Please design the carrier that holds the battery under a cleaning robot's chassis and lets it out downward for service. We build 2,000 robots a year, one carrier in each.

The datum is the chassis underside and the battery's middle; x runs across. The battery weighs 9 kg and is 330 mm across and 151 along. Its underside is at −69, with a recess 120 wide and 3 high across its middle. It is 175 high and stands up through an opening in the chassis, 333 across and 153 along; a strap over its top holds it down. The chassis has M5 threads at (±181, ±57). A squeegee hanger is screwed on from below with M5 at (±25, −67) and (±25, −47), needs its threads here, and pulls with up to 50 N.

On its way down the carrier passes between two walls at x ±190. A wheel axle's end with its nut, 24 mm across, stands in from each wall to x ±178, at −7 along. The wheel motor's lead, 7 mm thick, comes inward out of the axle's end and runs forward under the carrier. Thresholds treble the battery's weight. The underside gets wet.

A hat section does all of this except pass the motors' leads, and in one sheet: floor, two sides, and ears that screw up against the chassis. It is laser-cut and bent from 3 mm 5052 aluminium, which stands the wet uncoated. The sides leave the battery 2 mm of play each. Front and rear are open: there the chassis opening holds the battery, with 1 mm of play each. Once the battery has dropped out of the opening, nothing stops it from sliding off, so the carrier must be lowered level, on a lift table. The hanger must come off first: it sticks out under the front half, and the carrier would tip on it.

The axle nuts would catch a full-length flange on the way down. An 84 mm gap therefore splits each flange into two ears, 33 mm long, which pass on either side of the nut. The ears end at x ±188, 2 mm short of the walls.

The motors' leads still bar the way. Between an axle's end and the carrier's side there are 8 mm, too few for a 7 mm lead to bend in. No other shape of carrier would mend that: the battery alone leaves 13 mm, and a lead bent to the usual inside radius of four times its thickness takes 35 mm, 28 for the bend and 7 for itself. Each wheel must therefore come off first, together with the wall that carries it, with the robot propped under its chassis.

That choice is the lead engineer's: to accept it each time the battery comes out, or to look for a wheel motor whose lead unplugs at the axle's end, with a socket that stands in no further than x ±178. This carrier would then pass as it is, 8 mm clear of each axle.

The hanger's clinch nuts stand 2 mm above the floor, inside the battery's 3 mm recess. Two windows of 90 x 100 mm lighten the floor and leave 50 mm of width beside each, in a front and a rear strip of 25 mm. The hanger loads the front strip almost alone. There, its pull and half of three times the battery's weight make up to about 170 MPa, against a yield of about 190.

The model, in FreeCAD:

```python
"""Battery tray. Hangs under the chassis by four ears, and comes out downward with the battery.

Drawn where it sits in the robot, with z up from the ground: the chassis underside is at z 181, the battery's middle at y 137.
"""

import FreeCAD as App
import Part
from FreeCAD import Vector

SIDES = (1, -1)  # left, right
DOWN = Vector(0, 0, -1)
FAR = 900  # beyond the robot, for cuts that run right through
M5_FREE = 5.5
CLINCH_HOLE = {4: 5.4, 5: 6.4, 6: 8.7}  # for self-clinching nuts, wherever a sheet is thinner than its screw
CHASSIS_Z = 181
SHEET_T = 3
BATTERY_SIZE = (330, 151, 175)
BATTERY_Y = 137
BATTERY_Z = 112
TRAY_FLANGE_X = 188
TRAY_SCREW = (181, 57)
TRAY_GAP = 84
HANGER_SCREWS = ((25, 70), (25, 90))


def both(points):
    """The points and their mirror images in x."""
    return [(side * p[0], *p[1:]) for p in points for side in SIDES]


def slab(x0, x1, y0, y1, z0, z1):
    return Part.makeBox(abs(x1 - x0), abs(y1 - y0), abs(z1 - z0), Vector(min(x0, x1), min(y0, y1), min(z0, z1)))


def drill(shape, points, way, d, depth):
    return shape.cut([Part.makeCylinder(d / 2, depth, Vector(*p), way) for p in points])


def lifted(points, z):
    return [(x, y, z) for x, y in points]


def hat(flange, half, z_flange, z_floor, t, y0, y1):
    """Sheet whose middle runs along a hat in x and z, bent to an inside radius of t, from y0 to y1."""
    h = t / 2
    right = [
        (half - h, z_floor + h),
        (half - h, z_flange + h),
        (flange, z_flange + h),
        (flange, z_flange - h),
        (half + h, z_flange - h),
        (half + h, z_floor - h),
    ]
    outline = right + [(-x, z) for x, z in reversed(right)]
    points = [Vector(x, y0, z) for x, z in outline]
    sheet = Part.Face(Part.makePolygon(points + points[:1])).extrude(Vector(0, y1 - y0, 0))
    for radius, bends in ((t, (right[0], right[4])), (2 * t, (right[1], right[5]))):
        edges = [
            e for e in sheet.Edges
            if any(abs(abs(e.CenterOfMass.x) - x) < 0.01 and abs(e.CenterOfMass.z - z) < 0.01 for x, z in bends)
        ]
        sheet = sheet.makeFillet(radius, edges)
    return sheet


def window(at, width, height, radius=8):
    x, y, z = at
    box = slab(x - width / 2, x + width / 2, y - height / 2, y + height / 2, z - 5, z + 5)
    return box.makeFillet(radius, [e for e in box.Edges if e.BoundBox.ZLength > 9])


def corners_of(dx, dy, centre=(0, 0)):
    return [(centre[0] + i * dx, centre[1] + j * dy) for i in SIDES for j in SIDES]


TRAY_SCREWS = corners_of(*TRAY_SCREW, (0, BATTERY_Y))

half = BATTERY_SIZE[1] / 2 + 0.5
part = hat(TRAY_FLANGE_X, BATTERY_SIZE[0] / 2 + 3.5, CHASSIS_Z - SHEET_T / 2, BATTERY_Z - SHEET_T / 2, SHEET_T, BATTERY_Y - half + 1, BATTERY_Y + half - 1)
for side in SIDES:
    part = part.cut(window((side * 100, BATTERY_Y, BATTERY_Z), 90, 100, 12))
part = part.cut(slab(-FAR, FAR, BATTERY_Y - TRAY_GAP / 2, BATTERY_Y + TRAY_GAP / 2, CHASSIS_Z - 20, FAR))
part = drill(part, lifted(TRAY_SCREWS, CHASSIS_Z), DOWN, M5_FREE, SHEET_T)
part = drill(part, lifted(both(HANGER_SCREWS), BATTERY_Z), DOWN, CLINCH_HOLE[5], SHEET_T)

result = part
Part.show(result)
```
